This panel closes the left front corner of a beach robot's body and carries its lamp. Positions are u, along the panel from its inner edge, and height above ground.

- The panel runs 290 mm outward, swept back 15° from straight across. At u = 290 it joins an aluminium side wall for good; that wall goes in 45 mm between heights 395 and 350.
- At u = 0 it bolts to the centre panel on a fore-and-aft plane: two M6, 19 mm behind the front, at heights 425 and 520.
- The top carries a soft seal 19 wide. It climbs from 554 at u = 0 to 614 at u = 290.
- Units with ring nuts: headlight, thread 90, at (140, 476); range sensor, thread 30, at (40, 476); stop button, thread 22, at (257, 558).
- A rising tool head needs u = 118 to 170 free up to height 362.
- Salt air and rain; 60 a year.

Everything here is a flat face or a straight fold, so I laser cut the panel from 2 mm aluminium 5052 and bend it. It welds to the aluminium wall and is powder coated afterwards against the salt.

The top folds in as a 22 mm flange for the 19 mm seal; the bend leaves 16 mm of it flat, so the seal's front edge lies over the bend. The fold stops 12 mm short of the inner edge, clear of the bend there, and 26 mm short of the side wall, clear of the wall's own flange. Left at that, the panel's edge would stand 6 mm below the seal in both gaps, and the seal would hang free and let rain in under it. So a folded piece of 2 mm aluminium fills each gap, welded in all round, flush with the flange and the face. The shorter one is trimmed to the fore-and-aft plane at u = 0, which its back corner would otherwise cross by 5.7 mm into the centre panel. The longer one ends 1.6 mm short of the wall's flange; the weld fills that gap, and the step of up to 4 mm at its back, where the wall's flange stays level. The centre panel's top bend stops 7 mm short of the plane at u = 0, and I ask its designer to close that gap too. The lower edge follows the wall's 45 mm bevel and ends in a 15 mm flange that stiffens it. At the inner edge a 30 mm flange turns back to the fore-and-aft plane, with two 6.6 mm holes for the M6 screws.

The holes for the units are 90.5, 30.5 and 22.3 mm, just over their threads. For the tool head I cut a notch 56 wide through the lower flange and 18 up the bevel, with 3 mm corner radii. Long edges are broken by 0.3 mm, because hands touch them.

The model, in build123d:

```python
"""Left lamp panel, in the robot's axes: x to its left from the middle, y to its tail, z up from the ground.
The panel's inner edge, u = 0, is at x = 270, y = -800."""

import collections
import math
from build123d import *

SIDES = (1, -1)  # the robot's left, then its right
CLEAR = {3: 3.4, 4: 4.5, 5: 5.5, 6: 6.6, 8: 9, 10: 11, 12: 13.5, 16: 17.5}  # ISO 273
EDGE_BREAK, SHORT_EDGE = 0.3, 30  # brushed onto the cut edges of long blanks, and drawn where a hand meets them
SKIN, SKIN_R, RELIEF = 2, 4, 1
HALF_WIDTH = 550
NOSE_HALF = 270
NOSE_Y = -800
ROOF_Y = -583
TAIL_Y = 660
BELLY_Z, RIM_Z, ROOF_Z = 350, 614, 745
SWEEP = 15  # of the lamp panels
BEVEL, RIM_FLANGE, BELLY_FLANGE, RAIL_FLANGE, JOINT_FLANGE = 45, 22, 15, 67, 30
SEAL = 6
LIP = 12
CREASE_Z, EAVE_Z = BELLY_Z + BEVEL, RIM_Z + SEAL + LIP
CORNER_Y = NOSE_Y + (HALF_WIDTH - NOSE_HALF) * math.tan(math.radians(SWEEP))
NOSE_SLOPE = (ROOF_Z - EAVE_Z) / (ROOF_Y - CORNER_Y)
NOSE_DROP = (CORNER_Y - NOSE_Y) * NOSE_SLOPE
PANEL_SCREW_Y, PANEL_SCREW_Z = NOSE_Y + 19, (425, 520)
BEVEL_NOTCHES = {1: (116, 172, 18), -1: (124, 234, 26)}  # for the raised head: from and to along each lamp panel, and how far up its bevel
LAMP_U = 140
LAMP_Z = 476
LAMP_THREAD = 90
SENSOR_U = 40
SENSOR_THREAD = 30
STOP_U = 257
STOP_Z = 558
STOP_THREAD = 22
RAIL_SPAN = (-440, 600)


def polar(start, length, angle):
    return start[0] + length * math.cos(math.radians(angle)), start[1] + length * math.sin(math.radians(angle))


X = Vector(1, 0, 0)
Z = Vector(0, 0, 1)
CUT = Mode.SUBTRACT


def upright(point, way):
    """A place on a wall: z out of it, y up."""
    return Location(Plane(point, Z.cross(Vector(way)), way))


def outward(s, x, point):
    """A place on a cross axis, x out from the middle on side s: z points outward, and x points up."""
    return Location(Plane((s * x, *point), Z, s * X))


def on_lamp_panel(s, u, z):
    x, y = polar((NOSE_HALF, NOSE_Y), u, SWEEP)
    return upright((s * x, y, z), (s * math.sin(math.radians(SWEEP)), -math.cos(math.radians(SWEEP)), 0))


def pierce(d, places, depth=12):
    """Holes through a wall, each at a place on its face."""
    with Locations(*places):
        Cylinder(d / 2, 2 * depth, mode=CUT)


def folded(facets, t, r, inside, meets=()):
    """Sheet, t thick, under facets given by their sharp corners; the metal lies toward the point inside.
    Each facet is bent, at radius r, from the first earlier one that shares an edge with it. Other shared edges,
    and those shared with the facets in meets, are corner seams."""
    rims = [[Vector(*p) for p in facet] for facet in (*facets, *meets)]
    normal = lambda rim: sum((a.cross(b) for a, b in zip(rim, rim[1:] + rim[:1])), Vector()).normalized()
    edges = lambda rim: list(zip(rim, rim[1:] + rim[:1]))

    def shared(one, other):
        for i, (a, b) in enumerate(edges(one)):
            way = (b - a).normalized()
            for j, (c, d) in enumerate(edges(other)):
                low, high = sorted(((c - a).dot(way), (d - a).dot(way)))
                if max((p - a).cross(way).length for p in (c, d)) < 0.01 and min(high, (b - a).length) - max(low, 0) > 1:
                    return i, j, (d - c).dot(way) > 0

    if normal(rims[0]).dot(Vector(*inside) - rims[0][0]) > 0:
        rims[0].reverse()
    setback, bends = [[0] * len(rim) for rim in rims], []
    for k in range(1, len(rims)):
        for n, parent in enumerate(j for j in range(min(k, len(facets))) if shared(rims[j], rims[k])):
            if n == 0 and shared(rims[parent], rims[k])[2]:
                rims[k].reverse()
            i, j, _ = shared(rims[parent], rims[k])
            a, b = edges(rims[parent])[i]
            up, way = normal(rims[parent]), (b - a).normalized()
            angle = math.atan2(normal(rims[k]).dot(way.cross(up)), normal(rims[k]).dot(up))
            bent = n == 0 and k < len(facets)
            setback[parent][i] = setback[k][j] = (r * bent + t * (angle > 0)) * math.tan(abs(angle) / 2) + 0.1 * (not bent)
            bends += [(parent, i, k, j, angle)] * bent
    flats, solids = [], []
    for rim, back in zip(rims[: len(facets)], setback):
        up, flat = normal(rim), []
        ways = [(b - a).normalized() for a, b in edges(rim)]
        for k, corner in enumerate(rim):
            flat.append(corner + (ways[k] * back[k - 1] - ways[k - 1] * back[k]) / ways[k - 1].cross(ways[k]).dot(up))
        flats.append(flat)
        solids.append(Solid.extrude(Face(Wire.make_polygon(flat)), up * -t))
    for parent, i, child, j, angle in bends:
        (a, b), up = edges(flats[parent])[i], normal(rims[parent])
        way = (b - a).normalized()
        low, high = sorted((p - a).dot(way) for p in edges(flats[child])[j])
        relief = [RELIEF * any(other[:2] == (parent, (i + n) % len(rims[parent])) for other in bends) for n in (-1, 1)]
        a, b = a + way * max(low, relief[0]), a + way * min(high, (b - a).length - relief[1])
        strip = Face(Wire.make_polygon([a, b, b - up * t, a - up * t]))
        solids.append(Solid.revolve(strip, math.degrees(abs(angle)), Axis(a - up * (r + t), way) if angle > 0 else Axis(a + up * r, -way)))
    return solids[0].fuse(*solids[1:], tol=1e-4).clean()


def cut_edges(sheet, shortest=SHORT_EDGE):
    """The edges that the laser leaves round both faces of a flat or bent sheet."""
    beside, flats = collections.defaultdict(list), sheet.faces().filter_by(GeomType.PLANE).sort_by(SortBy.AREA, reverse=True)
    for face in sheet.faces():
        for edge in face.edges():
            beside[edge].append(face)
    skins, found = [flats[0], next(f for f in flats if f.normal_at().dot(flats[0].normal_at()) < -0.9999)], ShapeList()
    for face in skins:
        for edge in face.edges():
            for other in (f for f in beside[edge] if f not in skins):
                if other.normal_at(edge @ 0.5).dot(face.normal_at(edge @ 0.5)) > 0.999:
                    skins.append(other)
                elif edge.length > shortest and not edge.is_closed:  # round holes and short edges are drawn square
                    found.append(edge)
    return found


def flipped(facet, s):
    return [(s * x, y, z) for x, y, z in facet]


def nose_point(x, inset, z):
    """A point over the line of the left lamp panel, moved inward by inset."""
    return x, NOSE_Y + (x - NOSE_HALF) * math.tan(math.radians(SWEEP)) + inset / math.cos(math.radians(SWEEP)), z


def front_corner(inset, z):
    return nose_point(HALF_WIDTH - inset, inset, z)


def tail_corner(inset, z):
    return HALF_WIDTH - inset, TAIL_Y - inset, z


def wall_facets(one, other, flange):
    """Wall, rim flange, bevel and belly flange between two corners of the tub."""
    levels = (((0, CREASE_Z), (0, RIM_Z)), ((0, RIM_Z), (RIM_FLANGE, RIM_Z)), ((0, CREASE_Z), (BEVEL, BELLY_Z)), ((BEVEL, BELLY_Z), (BEVEL + flange, BELLY_Z)))
    return [[one(*a), other(*a), other(*b), one(*b)] for a, b in levels]


def side_facets(s):
    """The side wall that the panel is welded to. Its belly flange is narrower at the front."""
    *facets, belly = wall_facets(front_corner, tail_corner, RAIL_FLANGE)
    narrow = front_corner(BEVEL + BELLY_FLANGE, BELLY_Z)
    belly[3:] = [(belly[2][0], RAIL_SPAN[0], BELLY_Z), (narrow[0], RAIL_SPAN[0] - 30, BELLY_Z), narrow]
    return [flipped(f, s) for f in (*facets, belly)]


def lamp_facets(s):
    low, high = Vector(nose_point(NOSE_HALF, 0, RIM_Z - NOSE_DROP)), Vector(front_corner(0, RIM_Z))
    run, back = (high - low).normalized(), Vector(*polar((0, 0), RIM_FLANGE, SWEEP + 90))
    a, b, inner = low + run * 12, high - run * 26, NOSE_HALF + 1
    top, foot = low.Z - 8, CREASE_Z + 8
    facets = [
        [nose_point(NOSE_HALF, 0, CREASE_Z), front_corner(0, CREASE_Z), high, low],
        [a, b, b + back, a + back],
        [nose_point(inner, 0, CREASE_Z), front_corner(0, CREASE_Z), front_corner(BEVEL, BELLY_Z), nose_point(inner, BEVEL, BELLY_Z)],
        [nose_point(inner, BEVEL, BELLY_Z), front_corner(BEVEL, BELLY_Z), front_corner(BEVEL + BELLY_FLANGE, BELLY_Z), nose_point(inner, BEVEL + BELLY_FLANGE, BELLY_Z)],
        [(NOSE_HALF, NOSE_Y, foot), (NOSE_HALF, NOSE_Y, top), (NOSE_HALF, NOSE_Y + JOINT_FLANGE, top), (NOSE_HALF, NOSE_Y + JOINT_FLANGE, foot)],
    ]
    return [flipped(f, s) for f in facets]


def make_rim_ends():
    """Two folded pieces that carry the top flange on, flush with it and with the face: one to the centre panel's
    plane, the other to the side wall's flange, less a gap for the weld."""
    *_, high, low = (Vector(*p) for p in lamp_facets(1)[0])
    a, b, _, inner = (Vector(*p) for p in lamp_facets(1)[1])
    run, back = (b - a).normalized(), inner - a
    down = back.cross(run).normalized() * (SKIN_R + 2 * SKIN)
    insets = (-SKIN, RIM_FLANGE + SKIN)
    plan = [nose_point(NOSE_HALF, i, 0) for i in insets[::-1]] + [nose_point(HALF_WIDTH - SKIN - i, i, 0) for i in insets]
    pieces = []
    for start, end in ((low - run * SKIN, a), (b, high)):
        with BuildPart() as piece:
            add(folded([[start, end, end + down, start + down], [start, end, end + back, start + back]], SKIN, SKIN_R, CABIN))
            add(Solid.extrude(Face(Wire.make_polygon(plan)), Z * ROOF_Z), mode=Mode.INTERSECT)
        pieces.append(piece.part)
    return pieces


CABIN = (0, 0, 500)
PANEL_SCREWS = {s: [outward(s, NOSE_HALF, (PANEL_SCREW_Y, z)) for z in PANEL_SCREW_Z] for s in SIDES}
s = 1
brushed = True

start, end, high = BEVEL_NOTCHES[s]
with BuildPart() as panel:
    add(folded(lamp_facets(s), SKIN, SKIN_R, CABIN, side_facets(s)))
    with BuildSketch(Plane(on_lamp_panel(s, (start + end) / 2, BELLY_Z) * Pos(0, 0, -BEVEL) * Rot(45, 0, 0))):
        RectangleRounded(end - start, 2 * high, 3)
    extrude(amount=BELLY_FLANGE, both=True, mode=CUT)
    pierce(LAMP_THREAD + 0.5, [on_lamp_panel(s, LAMP_U, LAMP_Z)], SKIN + 1)
    pierce(SENSOR_THREAD + 0.5, [on_lamp_panel(s, SENSOR_U, LAMP_Z)], SKIN + 1)
    pierce(STOP_THREAD + 0.3, [on_lamp_panel(s, STOP_U, STOP_Z)], SKIN + 1)  # IEC 60947-5-1
    pierce(CLEAR[6], PANEL_SCREWS[s], SKIN + 1)
    if brushed:
        straight = cut_edges(panel.part, shortest=0).filter_by(GeomType.LINE)
        chamfer([edge for edge in straight if edge.length > SHORT_EDGE or edge.center().Z < CREASE_Z], EDGE_BREAK)
    for rim_end in make_rim_ends():  # welded in after the edges are brushed
        add(rim_end)

result = panel.part
```
